We need a rack that sets the height of a laptop stand, 3,000 a year. Datum: the base's top rear edge. The arms turn on a 6 mm pin 37 mm forward and 20 mm up, which passes through the rack. A U-shaped strut of 5 mm wire hinges in the arms, 216 mm from that pin, and its crossbar, 118 mm from that hinge, rests in your part.

Hold the line from pin to strut hinge at about 9, 20, 28 and 32.5 degrees above level, and let it sink to 1 degree for folding. Lifting should move it up a setting by itself, and the wire must never come out. At worst it pushes with 390 N, rearward and down.

The arms leave a 25 mm gap. When folded, another block comes down in front: stay behind a line from 216 mm forward, 5 up, to 191 forward, 42 up, and below 45 mm. The base is 12 mm thick and can be drilled from below.

A closed window keeps the wire captive, and its floor is a ratchet with four seats. Each tooth has a sloping back that the crossbar climbs when the arms are lifted, and a steep wall behind the next seat. The load points into the round of the seat, below that wall, so it cannot lift the wire out. Behind the last tooth a ledge carries the crossbar when folded.

The rack is routed from MDF surfaced to 23 mm, which clears each arm by 1 mm. At 390 N the seat bears 390 / (5 × 23) = 3.4 MPa. Seats are 5.5 mm wide, so the wire drops in freely and a 5 mm cutter can make them.

The nose slopes to clear the block in front. The pin's hole is 6.5 mm, so the rack does not load the pin. The foot is glued, with two screws from below in 2.8 mm pilots, one at each end of the window.

The part in CadQuery (millimetres):

```python
"""Height rack."""

from math import acos, atan2, cos, sin
import cadquery as cq

EASE = 1  # radius on the boards' edges
PIN_CLEAR = 6.5
SEAT_R, TOOTH_R = 2.75, 1
SCREW_HEAD = 8
COUNTERSINK = 9
PILOT = 2.8
BASE_SCREW_L = 30
RACK_T = 23
BASE_T = 12
PIVOT = (-37, 20)
RACK = [(-18, 0, 0), (-24, 36, 14), (-188, 44, 22), (-215, 0, 0)]
RACK_SCREWS = (-105, -190)
SEATS = [cq.Vector(-174, 27), cq.Vector(-162, 23), cq.Vector(-151.5, 16.5), cq.Vector(-141, 10)]  # the four heights, in one row
TOOTH = cq.Vector(4.5, 2)  # from a seat to the tip of its tooth
LEDGE, LEDGE_END = cq.Vector(-137, 13), cq.Vector(-132.5, 16.5)  # the last tooth: folded, the crossbar idles here under the arms
ROOF_REAR, ROOF_REAR_R, ROOF_FRONT, ROOF_FRONT_R = cq.Vector(-148, 27), 8, cq.Vector(-172, 32), 5
HEAD_SUNK = (COUNTERSINK - SCREW_HEAD) / 2
BASE_PILOT_DEPTH = BASE_SCREW_L + HEAD_SUNK - BASE_T + 1


def tangent(a, a_r, b, b_r):
    """The ends of the straight from an arc about a to one about b; an arc that turns clockwise has a negative radius."""
    along = b - a
    angle = atan2(along.y, along.x) - acos((a_r - b_r) / along.Length)
    out = cq.Vector(cos(angle), sin(angle))
    return a + out * a_r, b + out * b_r


def height_window():
    """A ratchet with a seat for each height. Lifting draws the crossbar up the back of a tooth, and its weight drops it into the next seat."""
    tips = [seat + TOOTH for seat in SEATS[:-1]] + [LEDGE]
    arcs = [arc for seat, tip in zip(SEATS, tips) for arc in ((seat, SEAT_R), (tip, -TOOTH_R))]
    arcs += [(LEDGE_END, SEAT_R), (ROOF_REAR, ROOF_REAR_R), (ROOF_FRONT, ROOF_FRONT_R)]
    flanks = [tangent(*a, *b) for a, b in zip(arcs, arcs[1:] + arcs[:1])]
    start = flanks[0][0]
    window = cq.Workplane("XY", origin=(0, 0, -RACK_T / 2)).moveTo(start.x, start.y)
    for flank, following in zip(flanks, flanks[1:] + flanks[:1]):
        window = window.lineTo(flank[1].x, flank[1].y).tangentArcPoint(following[0], relative=False)
    return window.close().extrude(RACK_T)


rack = (
    cq.Workplane("XY", origin=(0, 0, -RACK_T / 2))
    .polyline([corner[:2] for corner in RACK])
    .close()
    .extrude(RACK_T)
)
for x, y, radius in RACK:
    if radius:
        rack = rack.edges(cq.selectors.NearestToPointSelector((x, y, 0))).fillet(radius)

# The outline on both faces, without the edge at Y = 0 by which the board is glued
rack = rack.faces("|Z").edges("not <Y").fillet(EASE)

result = (
    rack.cut(height_window())
    .copyWorkplane(cq.Workplane("XY", origin=(0, 0, RACK_T / 2)))
    .pushPoints([PIVOT])
    .hole(PIN_CLEAR)
    .copyWorkplane(cq.Workplane("XZ"))
    .pushPoints([(x, 0) for x in RACK_SCREWS])
    .hole(PILOT, BASE_PILOT_DEPTH)
)
```
